Each drive unit of a small robot car sits on a 3 ±0.15 mm deck and is held down by an upright on each of its two flat sides; design that upright, 160,000 a year. Taking the point midway between its two M3 clamp screws as datum, the screws lie 8.75 mm above and below, the deck's top is 11.5 mm below, and the upright passes the deck through an opening 12.3 mm wide and 3.3 mm thick, which on the wheel's side is only a notch 1.35 mm deep in the deck's edge, with 18.5 mm of room above the datum, 21 mm below it and a peg on the drive 7.5 mm to one side. When someone leans on the car, 25 N at the overhung wheel becomes a pull of about 50 N between screws and deck.

The pull is upward on a piece that must hook under the deck, so a flat T does the job: stem through the opening, head beneath. It is laser cut from 3 mm black extruded acrylic, which holds its thickness well enough for a 3.3 mm opening.

The stem is 12 mm wide and clears the peg by 1.5 mm. The head is 17 mm wide and 4 mm deep, so each side reaches 2.35 mm under the deck, 1.35 mm of it flat inside the rounded corner. If the drive tips, one side takes it all: 50 N at up to 1.5 mm from the stem is 75 N mm; over 3 × 4² / 6 = 8 mm³ that is 9 MPa. The opening leaves only 0.15 mm beside the stem, so the corner between stem and head stays sharp, which can treble that to 28 MPa or more. Acrylic breaks at about 70 MPa but cracks from such corners, so this one is to be tested under the 50 N. In the notch only 1.2 mm of the head's thickness lies under the deck, so that side bears at 50 / (1.35 × 1.2) = 31 MPa; that edge is to be tested.

The screw holes are 3.5 mm. An M3 screw can then shift 0.25 mm each way, which lets the head be set snugly under a deck that is 0.15 mm thick or thin. The top ends 13.5 mm above the datum, with 3 mm of material over the upper hole.

The model, in FreeCAD:

```python
"""T bracket. Origin midway between the screws; the head bears under the deck."""

import FreeCAD as App
import Part
from FreeCAD import Vector

SHEET = 3  # decks and brackets
STEM_W, STEM_TOP, STEM_R = 12, 13.5, 2  # its top, above the origin
HEAD_W, HEAD_H, HEAD_R = 17, 4, 1
BRACKET_HOLE = 3.5  # lets the head be set 0.25 each way, against the thinnest or the thickest deck
BOX_H = 23
MOUNT_PITCH = 17.5


def paired(*points):
    return [(x, sy * y) for x, y in points for sy in (1, -1)]


def upright(shape):
    return [e for e in shape.Edges if e.BoundBox.ZLength > SHEET / 2]


shoulder = -BOX_H / 2 - SHEET

head = Part.makeBox(HEAD_W, HEAD_H, SHEET, Vector(-HEAD_W / 2, shoulder - HEAD_H, 0))
head = head.makeFillet(HEAD_R, upright(head))

stem = Part.makeBox(STEM_W, STEM_TOP - shoulder, SHEET, Vector(-STEM_W / 2, shoulder, 0))
stem = stem.makeFillet(STEM_R, [e for e in upright(stem) if e.CenterOfMass.y > 0])

bracket = head.fuse(stem).removeSplitter()
for x, y in paired((0, MOUNT_PITCH / 2)):
    bracket = bracket.cut(Part.makeCylinder(BRACKET_HOLE / 2, SHEET, Vector(x, y, 0)))

result = bracket
Part.show(result)
```
